- One of two side plates that hold a robot's wrist; this one takes the joint's torque.
- Datum: the joint's axis on the plate's inner face; x across, z up the arm.
- Above: a block with a flat side from z 34.5 to 56. It has M4 threads at (±25, 40) and (±9, 49), 3 mm dowels at (−23, 50) and (0, 39.5), and a lead hole at (23.5, 50).
- Inside: a drive whose output ring, 41 in diameter, touches the plate and must be centred within its last 1.5 mm. It has eight M3 threads on a circle of 32 and, midway between two of them at z −16, a sliding hole for a 3 mm dowel that is pressed into this plate. Leads pass its centre in a 14 mm hole.
- Outside: a cover with M3 screws at (±10, −24) and (−14, 29).
- Room: 34 round the axis; 8 thick.
- Load: 34 N m at peak.
- 20 a year.

All of the joint's torque leaves the drive through this plate, and there are only 8 mm for it. I mill it from 7075, 6.5 mm thick, which leaves about 4 mm under the countersunk M4 heads.

A raised ring, 1.5 mm high and 41 mm inside, centres the plate on the output. Eight M3 screws at about 3.3 kN each, with 0.15 friction, grip 8 × 3300 × 0.15 × 0.016 = 63 N m against 34. The dowel sets the joint's zero.

At the top the two dowels are 25 mm apart. If they took everything, each would carry about 1350 N, or 190 MPa in shear, which a hardened pin bears.

The outline is a 31.5 mm radius round the axis that runs straight up to a 63 mm wide top. A lined 8.5 mm hole passes the leads.

The part in build123d (millimetres):

```python
"""Driven cheek. The brief's datum lies at (0, -38, -67) here, and the plate's outer face looks to -y."""

import math
from dataclasses import dataclass
from functools import cache
from build123d import *

CLEAR = {2: 2.4, 2.5: 2.9, 3: 3.4, 4: 4.5, 5: 5.5, 6: 6.6, 8: 9}
SUNK_HEAD = 2.24  # of the thread's diameter
LEAD_IN = 0.4
IDLER_PLAY = 0.2  # on the seat of an idler bearing, which finds its own centre and is bonded there
DOWEL_TIGHT, DOWEL_FREE = -0.02, 0.03  # reamed under size where a dowel is pressed in, over size where it slides
LINED_HOLE = 8.5
EYE_HOLE = 14
ELBOW_IN = 40
WRIST_R = 33
WRIST_IN = 38
WRIST_OUT = 44.5
CROSS, CHEEK_TOP, CHEEK_EYE = 67, -11, 31.5


@dataclass(frozen=True)
class Drive:
    """One size of joint drive, along z from its output face to its rear cover"""
    size: int  # of the strain wave gear
    ratio: int
    od: float
    stack: tuple  # the long screws: circle, count, thread, length
    dowel: tuple  # through the stack: diameter, length
    output: tuple  # circle, count, thread, depth
    flex: tuple  # flexspline screws: circle, count, thread, length
    boss: float  # the flexspline's
    race: float  # outside of the bearing's inner ring
    bearing: float
    cup: float
    spline: float
    brake_d: float
    core: float  # length of the stator's laminations
    turns: float  # height of its end windings
    gap_d: float
    rotor_bore: float
    shaft: float
    tube: float
    board_d: float
    lid: float  # thickness of the rear cover
    motor_nm: float
    gear_nm: tuple  # the gear's highest mean torque, and its repeated peak
    brake_nm: float
    rated: float
    peak: float
    speed: float

    teeth_d = property(lambda s: s.size * 2.54)
    stator_d = property(lambda s: s.od - 10)
    shaft_od = property(lambda s: {20: 27, 15: 21}[s.shaft])  # its bearings, 6704 and 6702
    tube_od = property(lambda s: {10: 15, 8: 12}[s.tube])  # its bearing, 6700 and MR128
    tube_w = property(lambda s: {10: 4, 8: 3.5}[s.tube])
    tube_bore = property(lambda s: {10: 8, 8: 6.5}[s.tube])
    rear_screw = property(lambda s: 2.5 if s.brake_d else 2)
    head_z = property(lambda s: {25: 6.5, 20: 5.5, 17: 6.5, 14: 4.5}[s.size])
    clamp_z = property(lambda s: s.bearing + (2.5 if s.brake_d else 2))
    clamp_top = property(lambda s: s.clamp_z + (2 if s.brake_d else 1.5))
    spline_z = property(lambda s: s.bearing + s.cup)
    motor_z = property(lambda s: s.spline_z + s.spline)
    wave_z = property(lambda s: s.spline_z + 0.5)
    floor_z = property(lambda s: s.motor_z + (7.5 if s.brake_d else 3))
    front_z = property(lambda s: s.motor_z + (4 if s.brake_d else 1.5))
    core_z = property(lambda s: s.floor_z + (BRAKE_T if s.brake_d else 0) + 0.5 + s.turns)
    winding_top = property(lambda s: s.core_z + s.core + s.turns)
    shield_z = property(lambda s: s.winding_top + (0.5 if s.brake_d else 1.5))
    shield_top = property(lambda s: s.shield_z + (3 if s.brake_d else 2.5))
    rear_z = property(lambda s: s.shield_top - 5.2)
    ring_z = property(lambda s: s.shield_top + 0.3)
    board_z = property(lambda s: s.ring_z + 4.4)
    board_top = property(lambda s: s.board_z + BOARD_T)
    lid_z = property(lambda s: s.board_top + HEADROOM)
    top = property(lambda s: s.lid_z + s.lid)
    rim_d = property(lambda s: s.od - 13.5 if s.brake_d else s.od)


PILOT = 1.5
BRAKE_T = 10
BOARD_T = 1.6
IDLER_SEAT = 37 + IDLER_PLAY
KEY_D = 3
HEADROOM = 5.2
SIZE_25 = Drive(25, 100, 85, (75, 12, 4, 35), (3, 24), (50, 12, 5, 11), (30, 12, 4, 10), 40, 60, 13, 10, 7, 60, 13, 4.5, 54, 32, 20, 10, 56, 3, 1.05, (75, 110), 1.5, 67, 110, 240)
SIZE_20 = Drive(20, 100, 70, (62, 12, 3, 30), (2.5, 20), (38, 8, 4, 10.5), (24, 12, 3, 10), 32, 48, 12, 8.5, 6, 50, 10, 4, 43, 28, 20, 10, 56, 1.5, 0.5, (34, 57), 0.8, 34, 57, 300)
SIZE_17 = Drive(17, 100, 60, (54, 8, 3, 25), (2.5, 20), (32, 8, 3, 7), (20, 10, 3, 10), 27, 41, 11, 7.5, 5, 44, 10, 3.5, 35, 22, 15, 8, 46, 1.5, 0.31, (27, 37), 0.4, 17, 34, 360)
CUT = Mode.SUBTRACT
X, Y, Z = Vector(1, 0, 0), Vector(0, 1, 0), Vector(0, 0, 1)
FRONT = Plane((0, 0, 0), x_dir=X, z_dir=-Y)  # sketches in x and z


def spot(at, out, x=None):
    """A place on a face: its z points out of the material."""
    out = Vector(out).normalized()
    return Plane(at, x_dir=x or (Y if abs(out.X) > 0.9 else X - out * out.X), z_dir=out).location


def circle_of(pcd, count, z, way=1, start=None):
    """Places on a bolt circle, heads towards way x z; the first lies half a pitch off the x axis."""
    first = 180 / count if start is None else start
    return [spot((*polar(pcd / 2, first + k * 360 / count), z), Z * way) for k in range(count)]


def on(frame, places):
    return [frame * p for p in places]


def outline(plane, *corners):
    """A polygon; a third number rounds that corner, or chamfers it if negative."""
    with BuildSketch(plane) as sketch:
        Polygon(*[c[:2] for c in corners], align=None)
        for u, v, size in (c for c in corners if len(c) > 2):
            corner = sketch.vertices().sort_by_distance((u, v, 0))[0]
            fillet(corner, size) if size > 0 else chamfer(corner, -size)
    return sketch.sketch


def section(*corners):
    """Half the section of a turned piece, as (diameter, z) or (diameter, z, chamfer); a negative chamfer is a radius."""
    return outline(FRONT, *[(d / 2, z, *(-c for c in chamfered)) for d, z, *chamfered in corners])


def belt(plane, *wheels):
    """The outline of a belt laid anticlockwise round wheels (u, v, r); r is negative in a hollow corner and 0 at a sharp one."""
    runs = [math.degrees(math.atan2(b[1] - a[1], b[0] - a[0]) + math.asin((a[2] - b[2]) / math.dist(a[:2], b[:2]))) - 90 for a, b in zip(wheels, wheels[1:] + wheels[:1])]
    at = lambda k, angle: Vector(*wheels[k][:2]) + Vector(*polar(wheels[k][2], angle))
    with BuildSketch(plane) as sketch:
        with BuildLine():
            for k, (_, _, r) in enumerate(wheels):
                before, after = runs[k - 1], runs[k]
                if r:
                    turn = (after - before) % 360 - (360 if r < 0 else 0)
                    ThreePointArc(at(k, before), at(k, before + turn / 2), at(k, after))
                Line(at(k, after), at((k + 1) % len(wheels), after))
        make_face()
    return sketch.sketch


def across(y):
    """The plane of x and z at y; it extrudes towards -y."""
    return FRONT.offset(-y)


@cache
def bit(*steps):
    """The room that a drilled hole takes, as (diameter, depth) from its mouth down."""
    points = [(0, 0, -steps[0][1]), *((d / 2, 0, -depth) for d, depth in steps), (0, 0, -steps[-1][1])]
    return Solid.revolve(Face(Wire.make_polygon([p for p, q in zip(points, points[1:] + points[:1]) if p != q])), 360, Axis.Z)


def plain(d, depth):
    return bit((d, 0), (d, depth))


def sunk(d, depth, above=0):
    """For a countersunk screw: the place is the top of its head."""
    top = SUNK_HEAD * d
    return bit((top + 2 * above, -above), (CLEAR[d], (top - CLEAR[d]) / 2), (CLEAR[d], depth))


def holes(tool, places):
    with Locations(*places):
        add(tool, mode=CUT)


YAW = spot((0, -WRIST_IN, 0), Y, -Z)


def output_key(s):
    """On the output face, looking at the drive; between two screws, or inside their circle where the heads leave no room."""
    return [Pos(14 if s is SIZE_25 else s.output[0] / 2, 0, 0)]


def output_screws(s, z):
    return circle_of(s.output[0], s.output[1], z, -1)


def key_hole(s, frame, depth):
    """In the link that a drive turns."""
    holes(plain(KEY_D + DOWEL_TIGHT, depth), on(frame, output_key(s)))


def idler_z(s):
    """Where the fork's idler bearing begins."""
    return 2 * (ELBOW_IN if s is SIZE_20 else WRIST_IN) + 1


def wrist_guard_screws():
    return [polar(26, 67.5), polar(26, -112.5), polar(26, -67.5), polar(26, 112.5)]


def eye_mouth(frame, thickness):
    return frame * spot((0, 0, -thickness), -Z)


def driven_eye(s, frame, thickness):
    """Pilot ring, screw circle, dowel and way for the leads in the fork arm that a drive turns."""
    add(frame * Solid.revolve(section((s.race, 0), (s.race + 6, 0), (s.race + 6, PILOT), (s.race, PILOT, 0.3)).face(), 360, Axis.Z))
    holes(sunk(s.output[2], thickness), on(frame, output_screws(s, -thickness)))
    key_hole(s, frame, thickness)
    holes(bit((EYE_HOLE + 2, 0), (EYE_HOLE, 1), (EYE_HOLE, thickness)), [eye_mouth(frame, thickness)])


def idler_eye(s, frame, thickness):
    """Seat of the 6706 bearing in the other arm."""
    holes(bit((IDLER_SEAT + 2 * LEAD_IN, 0), (IDLER_SEAT, LEAD_IN), (IDLER_SEAT, 5.3), (35, 5.3), (35, thickness)), [frame * spot((0, 0, idler_z(s) - 1), -Z)])


CHEEK_SCREWS = [(-25, -27), (25, -27), (-9, -18), (9, -18)]
CHEEK_DOWELS = [(-23, -17), (0, -27.5)]
CHEEK_WIRES = (23.5, -17)


def cheek_places(way, y, points):
    return [spot((u, way * y, v), Y * way) for u, v in points]


def cheek_outline(plane, grow=0):
    return belt(plane, (0, -CROSS, CHEEK_EYE + grow), (WRIST_R - 5.5, CHEEK_TOP - 4, 4 + grow), (5.5 - WRIST_R, CHEEK_TOP - 4, 4 + grow))


def cheek_cap_screws():
    return [(u, v - CROSS) for u, v in wrist_guard_screws()[1:3]] + [(-14, -38)]


way = -1

s, frame, thickness = SIZE_17, Pos(0, 0, -CROSS) * YAW, WRIST_OUT - WRIST_IN
with BuildPart() as plate:
    extrude(cheek_outline(across(way * WRIST_IN)), -way * thickness)
    holes(sunk(4, thickness), cheek_places(way, WRIST_OUT, CHEEK_SCREWS))
    holes(plain(3 + DOWEL_FREE, thickness), cheek_places(way, WRIST_OUT, CHEEK_DOWELS))
    holes(plain(3, thickness), cheek_places(way, WRIST_OUT, [(-way * u, v) for u, v in cheek_cap_screws()]))
    if way < 0:
        driven_eye(s, frame, thickness)
        holes(plain(LINED_HOLE, thickness), cheek_places(way, WRIST_OUT, [CHEEK_WIRES]))
    else:
        idler_eye(s, frame, thickness)

result = plate.part
```
